This plate carries a vacuum gauge controller and three alarm controls on the front of a steel panel. Origin: the controller's centre, x right and y up.

- Panel behind it: opening 108 x 161 mm centred at (0, 16), with M3 nuts at x ±39.7, y -58.5 and 90.5, on four ears that reach into the opening from its left and right edges.
- Controller: cut-out 92 +0.8 mm square (IEC 61554). Its 96 mm square front lies on the plate; two clamps press on the back at x ±49, y 0.
- Pushing in the mains plug loads one clamp with 42 N toward the operator.
- Toggle switch at (-31.5, 70.3): M12 bush with a 2 mm keyway at the top, which must not turn.
- Snap-in rocker at (0, 70.3): hole 13 x 19.2 mm, panels up to 2.3 mm.
- Lamp at (31.5, 70.3): M6 thread.
- Indoor use, wiped with a damp cloth. 200 a year.

The narrow strips beside the cut-out decide this plate. With 120 mm of width and a 92.6 mm cut-out, each strip is 13.7 mm wide. A push of 42 N, carried between screws 149 mm apart, bends it with 42 x 58.5 x 90.5 / 149 = 1,490 N mm. At 2 mm thick that is about 160 MPa. DC01 sheet may yield at 140 MPa, so the material is S355. More thickness is no way out: the rocker's barbs need 2.3 mm or less, paint included.

The plate is 120 x 159 mm. It laps the panel's opening by 6 mm at left and right, but is 2 mm shorter than the opening. It is laser-cut flat and powder-coated. All its holes come in the same cut, including a 1.8 mm tooth in the 12.2 mm toggle hole that enters the keyway and stops the switch from turning. Four 3.4 mm holes take the M3 screws.

The model, in CadQuery:

```python
"""Subplate."""

import cadquery as cq

M3_CLEAR = 3.4
SUB_W, SUB_H, SUB_T, SUB_Y = 120, 159, 2, 16
SUB_SCREWS = [(x, SUB_Y + y) for x in (-39.7, 39.7) for y in (-74.5, 74.5)]
CUTOUT = 92.6  # IEC 61554: 92 +0.8
SWITCH_Y, SWITCH_PITCH = 70.3, 31.5
TOGGLE_THREAD = 12
LAMP_THREAD = 6
ROCKER_HOLE = (13, 19.2)
KEYWAY, KEY_AT = 2, (0, TOGGLE_THREAD / 2 + 0.2)  # in the toggle's bush

plate = (
    cq.Workplane("XY")
    .center(0, SUB_Y)
    .rect(SUB_W, SUB_H)
    .extrude(SUB_T)
    .edges("|Z")
    .fillet(2.5)
    .faces(">Z")
    .workplane(origin=(0, 0, SUB_T))
    .rect(CUTOUT, CUTOUT)
    .cutThruAll()
    .pushPoints(SUB_SCREWS)
    .hole(M3_CLEAR)
    .pushPoints([(-SWITCH_PITCH, SWITCH_Y)])
    .hole(TOGGLE_THREAD + 0.2)
    .pushPoints([(SWITCH_PITCH, SWITCH_Y)])
    .hole(LAMP_THREAD + 0.2)
    .pushPoints([(0, SWITCH_Y)])
    .rect(*ROCKER_HOLE)
    .cutThruAll()
)

# keys the toggle
key = (
    cq.Workplane("XY")
    .center(-SWITCH_PITCH + KEY_AT[0], SWITCH_Y + KEY_AT[1])
    .rect(KEYWAY - 0.2, KEYWAY - 0.2)
    .extrude(SUB_T)
)

result = plate.union(key)
```
